A mower's edge trimmer whirls two ends of nylon line. This head sits on the motor shaft and houses spool and feed. Datum: the shaft's lower end, z up, mm.

- Shaft: 7 across down to z 20, then 5 with a 0.5 flat; M3 thread in its end.
- Keep below z 27, where the motor's arm begins.
- Spool: 44 across, z 0.2 to 15, lugs to 17.9, bore 12; it turns on the head.
- Feed pawl: plate 31 × 18, z 18.3 to 22.3. It slides 3.4 outward against a small spring as the head runs up.
- Pawl keeper: push-on steel ring, bore 11.3, 16 across, z 17.3 to 18.1. It grips the head's post and holds the pawl up when the spool is off.
- Cap: 54 across, closes the head at z −3, held by the shaft's screw.
- Line: 1.6 thick, leaves at z 6 on two opposite sides, 3.5 N pull each.
- 7,500 rpm, 0.12 N m peak; stones and wet grass.
- For new line only cap and spool may come off.
- 60,000 a year.

The head must stay on the shaft when its only screw is out, so it is pressed on. A central post grips the shaft in two places: at the 7 mm collar and over the last 5.5 mm, each 0.04 mm tight. Between them the bore is relieved, so pressing on stays easy. The flat carries the torque.

Outside, the post is 11 to 11.5 mm across and carries the spool. Round it stands a bell, 54 mm across, with a 2.5 mm roof.

Under the roof two ribs guide the pawl with 0.2 mm of play a side. The flung pawl would shake the head at 7,500 rpm, so four short ribs on the opposite side balance most of it.

The line leaves through two slots that are open at the bottom, so a new spool drops in with its line already out. I mould it in glass-filled nylon for toughness against stones. The shaft's bore and the outside draw upward and all else downward, so the tool needs no slides.

The model, in CadQuery:

```python
"""Line head. It is pressed on the shaft at both ends of its post, and stays there with its pawl when the cap comes off.

The shaft's lower end, the brief's z 0, lies at z = 60 here.
"""

import math
import cadquery as cq


def tan(degrees):
    return math.tan(math.radians(degrees))


THIN = 2.5
RIB = 2
RIB_DRAFT = 0.6
SMALL_ROOT = 0.8
TRIMMER_SHAFT_D = 5
LINE_HEAD_R, LINE_HEAD_TOP, LINE_HEAD_LOW, POST_D, POST_LOW = 27, 85, 57, 11, 60
SHAFT_COLLAR_D = 7
SHAFT_SHOULDER_Z = 80
SHAFT_SEAT_Z = 65.5
SHAFT_GRIP = 0.04
PAWL_SEAT = 14
PAWL_LOW = 78.3
LINE_Z = 66


def ribs(x0, x1, ys, z0, z1, thick=RIB):
    """Ribs along x from x0 to x1, with their roots at z0."""
    return (
        cq.Workplane("XY", origin=((x0 + x1) / 2, 0, z0))
        .pushPoints([(0, y) for y in ys])
        .rect(x1 - x0, thick)
        .extrude(z1 - z0, taper=RIB_DRAFT)
    )


def flatted(d, across, z0, z1, draft=0.0):
    """A shaft or bore with a flat toward +x."""
    high = z0 - z1
    if draft:
        round_bore = cq.Workplane(
            obj=cq.Solid.makeCone(d / 2, d / 2 - high * tan(draft), high, cq.Vector(0, 0, z0), cq.Vector(0, 0, -1))
        )
    else:
        round_bore = cq.Workplane("XY", origin=(0, 0, z0)).circle(d / 2).extrude(-high)
    flat_x = across - d / 2
    block = (
        cq.Workplane("XY", origin=((flat_x - d) / 2, 0, z0))
        .rect(flat_x + d, 2 * d)
        .extrude(-high, taper=draft)
    )
    return round_bore.intersect(block)


CEILING = LINE_HEAD_TOP - THIN


def line_slot():
    return (
        cq.Workplane("XZ", origin=(0, -20, 0))
        .polyline([(-1.7, LINE_HEAD_LOW), (1.7, LINE_HEAD_LOW), (1.3, LINE_Z + 1.5), (-1.3, LINE_Z + 1.5)])
        .close()
        .extrude(40)
        .edges("|Y")
        .edges(">Z")
        .fillet(1.2)
    )


SPRINGS = {"pawl": (3.2, 0.3, 8, 12.3, 10.1)}

head = (
    cq.Workplane("XZ")
    .polyline([
        (0, LINE_HEAD_TOP),
        (LINE_HEAD_R - 0.5, LINE_HEAD_TOP),
        (LINE_HEAD_R, LINE_HEAD_LOW),
        (LINE_HEAD_R - 2.3, LINE_HEAD_LOW),
        (LINE_HEAD_R - 2.8, CEILING),
        (POST_D / 2 + 0.25, CEILING),
        (POST_D / 2, POST_LOW),
        (0, POST_LOW),
    ])
    .close()
    .revolve(360, (0, 0, 0), (0, 1, 0))
    .edges(cq.selectors.RadiusNthSelector(2))  # the wall's root, outside the post's two circles
    .fillet(1)
    .edges(">Z")
    .fillet(3)
)
head = head.union(ribs(-19, 19, (-10.2, 10.2), CEILING, PAWL_LOW + 0.3))  # the pawl's guides

# the roots of the post and the guides
head = head.edges(
    cq.selectors.BoxSelector((-20, -12, CEILING - 0.1), (20, 12, CEILING + 0.1), boundingbox=True)
).fillet(SMALL_ROOT)

# a flat seat for the pawl's spring
seat_low = 4 + 2 * (CEILING - PAWL_LOW) * tan(RIB_DRAFT)
head = head.cut(
    cq.Workplane("XY", origin=(2 - PAWL_SEAT - SPRINGS["pawl"][4], 0, PAWL_LOW))
    .rect(seat_low, seat_low)
    .extrude(CEILING - PAWL_LOW, taper=RIB_DRAFT)
)

# they balance most of the flung pawl
head = head.union(ribs(12.4, 24.8, (-6.2, -2.1, 2.1, 6.2), CEILING, PAWL_LOW + 0.1, 2.6))

head = head.cut(
    cq.Workplane("XY", origin=(0, 0, SHAFT_SHOULDER_Z))
    .circle((SHAFT_COLLAR_D - SHAFT_GRIP) / 2)
    .extrude(LINE_HEAD_TOP - SHAFT_SHOULDER_Z)
)
head = head.cut(flatted(TRIMMER_SHAFT_D + 0.5, TRIMMER_SHAFT_D, SHAFT_SHOULDER_Z, SHAFT_SEAT_Z, 0.55))
head = head.cut(flatted(TRIMMER_SHAFT_D - SHAFT_GRIP, TRIMMER_SHAFT_D - 0.5 - SHAFT_GRIP, SHAFT_SEAT_Z, POST_LOW))
head = head.cut(line_slot()).cut(line_slot().rotate((0, 0, 0), (0, 0, 1), 180))

result = head
```
